Needed: the bottom of a dust-tight electrical cabinet on a robot carriage. Datum: front left corner, underside; x right, y back.
- Walls: 2 mm sheet, 680 × 400 outside, welded on top. At the front they have rims 25 wide on the left and right, whose edges turn forward by 13.
- Door seal: 14 wide, its lower run centred 24 up, its face 11 in front of the datum. It must be squeezed 2 along the bottom as well.
- Two feet, 50 wide, are welded beneath along the left and right edges.
- M8 cap screws, heads 13 across, hold the feet to the carriage at x 28/652, y 60/340. They are put in and tightened from inside the cabinet.
- Two M63 cable glands at (470, 250) and (215, 215).

The seal needs an unbroken edge round the door opening, and the walls supply only its two sides. So the floor's front is folded up 25 mm and then forward 13 mm. That edge lies 23 to 25 mm up and presses 2 mm into the seal. The fold stops just short of the side rims, 25.5 mm from each end at the lip, so it fits between them and is welded there. At each end of the fold, a bend relief 2.5 mm wide and 6 mm deep goes through the sheet and would let dust in below the seal. Both are welded shut and ground flush underneath before the feet cover them.

The rest is a flat 680 × 400 sheet of 2 mm DC01, laser-cut. The cabinet's weight passes from the side walls into the feet right below, so the middle carries only cables and needs no ribs.

Four 15 mm holes over the feet let the 13 mm screw heads and a key through; rubber plugs close them later. The gland holes are 63.4 mm. It is coated together with the welded cabinet.

The part in OpenSCAD (millimetres):

```openscad
// Cabinet floor.

$fn = 96;
eps = 0.01;

SHEET = 2;
CAB_W = 680;
CAB_D = 400;
CAB_SKID = 50;
CAB_RIM = 25;
CAB_LIP = 13;
RIM_FLAT = CAB_RIM - 2 * SHEET;
PANEL_PLAY = 0.4;

// for the harnesses, and for the welder's line in and out
FLOOR_HOLES = [[470, 250], [215, 215]];
KEY_HOLE = 15;
KEY_HOLES = [for (x = [CAB_SKID / 2 + 3, CAB_W - CAB_SKID / 2 - 3], y = [60, CAB_D - 60]) [x, y]];

function arc(centre, r, from, to, steps = 24) =
    [for (k = [0:steps]) let (a = from + (to - from) * k / steps) centre + r * [cos(a), sin(a)]];

// Section of bent sheet in y and z, inside radius SHEET: the floor's edge and the rim,
// whose top runs on through the points outside and inside.
module bent(outside, inside) {
    bend = [2 * SHEET, 2 * SHEET];
    polygon(concat(
        outside,
        arc(bend, 2 * SHEET, 180, 270),
        [[CAB_RIM, 0], [CAB_RIM, SHEET]],
        arc(bend, SHEET, 270, 180),
        inside
    ));
}

// A section in y and z, extruded along x to the same distance from both ends.
module prism(end) {
    translate([end, 0, 0])
        rotate([90, 0, 90])
            linear_extrude(CAB_W - 2 * end)
                children();
}

module holes(points, d) {
    for (p = points)
        translate([p.x, p.y, -eps])
            cylinder(d = d, h = SHEET + 2 * eps);
}

// The floor's sheet before its holes, the right way up; turned over, it is also the cabinet's roof.
// Its rim and lip are welded between those of the walls.
module cabinet_roof() {
    difference() {
        linear_extrude(SHEET)
            offset(r = 4)
                translate([4, 4])
                    square([CAB_W - 8, CAB_D - 8]);
        translate([RIM_FLAT - SHEET, -eps, -eps])
            cube([CAB_W - 2 * (RIM_FLAT - SHEET), 3 * SHEET + eps, SHEET + 2 * eps]);
    }

    // rim
    prism(RIM_FLAT + 0.5)
        bent([[0, RIM_FLAT]], [[SHEET, RIM_FLAT]]);

    // rim with lip
    lip_bend = [-SHEET, RIM_FLAT];
    prism(CAB_RIM + 0.5)
        bent(
            concat([[-CAB_LIP, CAB_RIM - SHEET]], arc(lip_bend, SHEET, 90, 0)),
            concat(arc(lip_bend, 2 * SHEET, 0, 90), [[-CAB_LIP, CAB_RIM]])
        );
}

difference() {
    cabinet_roof();
    holes(KEY_HOLES, KEY_HOLE);
    holes(FLOOR_HOLES, 63 + PANEL_PLAY);
}
```
